Front end wall of a 23.5 kg servo motor: it bolts the motor to a machine and carries the front bearing. Datum: machine face z = 0, z into the motor, y up.

- Machine: 140 square; pilot 110 j6, 3.5 high; four M10 screws on Ø165 and four M8 threads on Ø130, on the diagonals
- Housing face at z = 18: bore 121 H7, 8 deep; M6 threads at (±62, ±36) and (±36, ±62); Ø4 dowel at (22, −63), 4 proud
- Bearing Ø62 x 16 from z = 17, sliding, with a 3 mm spring before it
- Shaft seal Ø50 x 7 from z = 5; shaft Ø30
- Windings fill radius 40 to 58 from z = 25.5
- Loads: 1.2 kN radial at the bearing, 65 Nm tilting, 24 Nm torque
- IP65
- 2,000 a year

The flange must join four concentric fits and stay watertight. At 2,000 a year I cast it in A356 by gravity die, with 2° draft inside and 1.5 mm of stock on turned faces.

A 6 mm web with eight 5 mm ribs carries the bearing hub. Bearing pressure is only 1200 / (62 x 16) = 1.2 MPa. A recess 103 wide and 8 deep keeps the middle from becoming a thick lump; four ramps stand on its wall.

The M8 threads are 12 deep. With drill run-out and point they leave 1.0 mm of floor in 18 mm, so they stay blind. Counterbores 10 deep sink the M6 heads below the machine face.

The spigot carries a 2 mm O-ring in a groove 1.6 deep, a squeeze of one fifth. Its tip ends at z = 25, just short of the windings. The bearing bore is 62.02, so the outer ring can slide under its spring.

The model, in build123d:

```python
"""Front flange."""

import math
from build123d import *

FRAME = 140
CAST_STOCK, CAST_DRAFT = 1.5, 2  # gravity die castings
LEAD_IN = 0.5
GROOVE_W = 2.65
GROOVE_DEPTH = 1.6
MOUTH_L = 2
SPIGOT_D, SPIGOT_L, SPIGOT_BORE, SPIGOT_PLAY = 121, 7, 111, 0.04  # in the housing's bore, H7/g6
DOWEL_D, DOWEL_L, DOWEL_PLAY, DOWEL_AT = 4, 10, 0.3, (22, -63)  # clocks the flange on the housing
CLEARANCE = {3: 3.4, 4: 4.5, 5: 5.5, 6: 6.6}
PITCH = {3: 0.5, 4: 0.7, 5: 0.8, 6: 1, 8: 1.25, 12: 1.75}
FLANGE_T, FLANGE_R, FLANGE_DRAFT = 18, 12, 1.5
PILOT_D, PILOT_H = 110, 3.5
MOUNT_PCD, MOUNT_D, MOUNT_SPOT_D, MOUNT_SPOT_DEPTH = 165, 11, 20, 1  # the maker's own pattern for M10 on the same pilot, which is not IEC FF165
ADAPTER_PCD, ADAPTER_THREAD, ADAPTER_DEPTH = 130, 8, 12  # blind
TIE_FAR = 62
TIE_NEAR = 36
TIE_THREAD = 6
TIE_BORE_D, TIE_BORE_DEPTH = 12, 10
RECESS_D, RECESS_DEPTH = 103, 8
LAND_ANGLES, LAND_W, LAND_H = (90, 215, 270, 325), 26, 4  # ramps on the recess wall
SEAL_BOSS_D, SEAL_Z, SEAL_D, SEAL_W = 58, 5, 50, 7  # the seal's open side and greased lip face outward
FLANGE_WEB, FRONT_HUB_D, FRONT_HUB_END, FRONT_THROAT = 6, 72, 34, 44
FLANGE_RIBS, RIB_W, RIB_TOP = 8, 5, 22
FRONT_BEARING, FRONT_BEARING_X = (30, 62, 16), 17  # 6206, floating
WAVE_H = 3
K_FIT = 0.01


def polar(radius, angle):
    return radius * math.cos(math.radians(angle)), radius * math.sin(math.radians(angle))


def circle_of(diameter, count, first=0):
    return [polar(diameter / 2, first + k * 360 / count) for k in range(count)]


def corners_of(width, height):
    return [(u * width / 2, v * height / 2) for u, v in ((1, 1), (-1, 1), (-1, -1), (1, -1))]


def lean(length, angle):
    return length * math.tan(math.radians(angle))


MOUNT_HOLES = circle_of(MOUNT_PCD, 4, 45)
ADAPTER_HOLES = circle_of(ADAPTER_PCD, 4, 45)
REAR_TIES = corners_of(2 * TIE_FAR, 2 * TIE_NEAR)
FRONT_TIES = REAR_TIES + corners_of(2 * TIE_NEAR, 2 * TIE_FAR)


def outline(points, plane=Plane.XY):
    """A closed outline; a point's third number is the radius of that corner."""
    if sum(a[0] * b[1] - a[1] * b[0] for a, b in zip(points, [*points[1:], points[0]])) < 0:
        points = points[::-1]
    with BuildSketch(plane) as sketch:
        Polygon(*[p[:2] for p in points], align=None)
        for radius in sorted({p[2] for p in points if len(p) > 2}):
            spots = [Vector(*p[:2]) for p in points if p[2:] == (radius,)]
            fillet([v for v in sketch.vertices() if any((Vector(v) - s).length < 1e-6 for s in spots)], radius)
    return sketch.sketch


def section(*points):
    """Half a section through the axis, as (radius, z)."""
    return outline(points, Plane.XZ)


def annulus(outside, bore=0, z=0):
    with BuildSketch(Plane.XY.offset(z)) as sketch:
        Circle(outside / 2)
        if bore:
            Circle(bore / 2, mode=Mode.SUBTRACT)
    return sketch.sketch


def drill(plane, places, diameter, depth):
    """Plain holes down from a face; threads are drawn at their major diameter."""
    with Locations(*[plane * Pos(*p) for p in places]):
        Cylinder(diameter / 2, depth, align=(Align.CENTER, Align.CENTER, Align.MAX), mode=Mode.SUBTRACT)


def tap(plane, places, thread, depth):
    """Blind tapped holes: the thread, and the tap drill's run-out and point below it."""
    core, floor = (thread - PITCH[thread]) / 2, -depth - 3 * PITCH[thread]
    with BuildPart(mode=Mode.PRIVATE) as hole:
        revolve(section((0, 0), (thread / 2, 0), (thread / 2, -depth), (core, -depth), (core, floor), (0, floor - lean(core, 20))), Axis.Z)
    with Locations(*[plane * Pos(*p) for p in places]):
        add(hole.part, mode=Mode.SUBTRACT)


def top(z):
    return Plane.XY.offset(z)


def underside(z):
    """A face that looks toward -z; holes in it keep their x and change the sign of y."""
    return Plane((0, 0, z), x_dir=(1, 0, 0), z_dir=(0, 0, -1))


def spigot(diameter, root, way):
    """A spigot's outside from its root to its tip, with O-ring groove and lead-in."""
    r, floor, near, far = (diameter - SPIGOT_PLAY) / 2, diameter / 2 - GROOVE_DEPTH, MOUTH_L, MOUTH_L + GROOVE_W
    steps = [(r, 0), (r, near), (floor, near), (floor, far), (r, far), (r, SPIGOT_L - LEAD_IN), (r - LEAD_IN, SPIGOT_L)]
    return [(radius, root + way * z) for radius, z in steps]


def cast_front_flange():
    stock, web = CAST_STOCK, RECESS_DEPTH + FLANGE_WEB
    back, nose, tip = FLANGE_T + stock, -PILOT_H - stock, FLANGE_T + SPIGOT_L + stock
    hub_end, seat = FRONT_HUB_END + stock, FRONT_BEARING[1] / 2 - stock
    wall = RECESS_D / 2 - lean(RECESS_DEPTH + PILOT_H, CAST_DRAFT)
    with BuildPart() as flange:
        with BuildSketch(top(back)):
            RectangleRounded(FRAME, FRAME, FLANGE_R)
        extrude(amount=-FLANGE_T - 2 * stock, taper=FLANGE_DRAFT)
        extrude(annulus(SPIGOT_D - 4, z=-stock), back + stock, mode=Mode.SUBTRACT)
        revolve(section(
            (PILOT_D / 2 + stock + 0.3, -stock), (PILOT_D / 2 + stock, nose), (RECESS_D / 2, nose), (wall, RECESS_DEPTH, 2),
            (SEAL_BOSS_D / 2 + 1, RECESS_DEPTH, 1), (SEAL_BOSS_D / 2, SEAL_Z - stock), (FRONT_THROAT / 2 - stock + 0.4, SEAL_Z - stock),
            (FRONT_THROAT / 2 - stock, web + stock), (seat - lean(hub_end - web, CAST_DRAFT), web + stock, 1.5), (seat, hub_end),
            (FRONT_HUB_D / 2, hub_end), (FRONT_HUB_D / 2 + lean(hub_end - web, CAST_DRAFT), web, 3),
            (SPIGOT_BORE / 2 - lean(tip - web, CAST_DRAFT), web, 3), (SPIGOT_BORE / 2, tip),
            (SPIGOT_D / 2 + stock, tip), (SPIGOT_D / 2 + stock + 0.3, back), (SPIGOT_D / 2 + stock + 0.3, -stock)), Axis.Z)
        # ribs from the hub to the spigot
        with BuildSketch(top(web - 1)):
            with PolarLocations((FRONT_HUB_D + SPIGOT_BORE) / 4, FLANGE_RIBS):
                Rectangle((SPIGOT_BORE - FRONT_HUB_D) / 2 + 3, RIB_W)
        extrude(amount=RIB_TOP - web + 1, taper=CAST_DRAFT)
        # ramps on the wall of the recess, with draft on their flanks
        ramp = section((RECESS_D / 2 + 1, 1 - PILOT_H), (RECESS_D / 2, 1 - PILOT_H), (wall - LAND_H, RECESS_DEPTH + 1), (RECESS_D / 2 + 1, RECESS_DEPTH + 1))
        half = math.degrees(LAND_W / wall) / 2
        for angle in LAND_ANGLES:
            sector = [(0, 0), polar(FRAME / 2, angle - half), polar(FRAME / 2, angle + half)]
            with BuildPart():
                extrude(outline(sector, top(RECESS_DEPTH + 1)), -RECESS_DEPTH - PILOT_H - 1, taper=CAST_DRAFT)
                revolve(ramp, Axis.Z, mode=Mode.INTERSECT)
    return flange.part


FLANGE_FRONT_CUT = [(FRAME, 0), (PILOT_D / 2, 0), (PILOT_D / 2, LEAD_IN - PILOT_H), (PILOT_D / 2 - LEAD_IN, -PILOT_H)]
SEAL_SEAT = [(SEAL_D / 2 + LEAD_IN, SEAL_Z), (SEAL_D / 2, SEAL_Z + LEAD_IN), (SEAL_D / 2, SEAL_Z + SEAL_W), (FRONT_THROAT / 2, SEAL_Z + SEAL_W)]
FRONT_SEAT = [((FRONT_BEARING[1] + 2 * K_FIT) / 2 + 1, FRONT_HUB_END), ((FRONT_BEARING[1] + 2 * K_FIT) / 2, FRONT_HUB_END - 1),
              ((FRONT_BEARING[1] + 2 * K_FIT) / 2, FRONT_BEARING_X - WAVE_H), (FRONT_THROAT / 2, FRONT_BEARING_X - WAVE_H)]

tip = FLANGE_T + SPIGOT_L
with BuildPart() as flange:
    add(cast_front_flange())
    # mounting face and pilot; spigot; seal seat, throat and bearing seat
    revolve(section(*FLANGE_FRONT_CUT, (0, -PILOT_H), (0, -10), (FRAME, -10)), Axis.Z, mode=Mode.SUBTRACT)
    revolve(section((FRAME, FLANGE_T), *spigot(SPIGOT_D, FLANGE_T, 1), (SPIGOT_BORE / 2 - 1, tip), (SPIGOT_BORE / 2 - 1, tip + 5), (FRAME, tip + 5)), Axis.Z, mode=Mode.SUBTRACT)
    revolve(section((0, 0), (SEAL_BOSS_D / 2 + 2, 0), (SEAL_BOSS_D / 2 + 2, SEAL_Z), *SEAL_SEAT, *FRONT_SEAT[::-1],
                    (FRONT_HUB_D, FRONT_HUB_END), (FRONT_HUB_D, FRONT_HUB_END + 5), (0, FRONT_HUB_END + 5)), Axis.Z, mode=Mode.SUBTRACT)
    drill(top(FLANGE_T), MOUNT_HOLES, MOUNT_D, FLANGE_T)
    drill(top(FLANGE_T), MOUNT_HOLES, MOUNT_SPOT_D, MOUNT_SPOT_DEPTH)
    drill(underside(0), FRONT_TIES, CLEARANCE[TIE_THREAD], FLANGE_T)
    drill(underside(0), FRONT_TIES, TIE_BORE_D, TIE_BORE_DEPTH)
    tap(underside(0), ADAPTER_HOLES, ADAPTER_THREAD, ADAPTER_DEPTH)
    drill(top(FLANGE_T), [DOWEL_AT], DOWEL_D + DOWEL_PLAY, DOWEL_L / 2)

result = flange.part
```
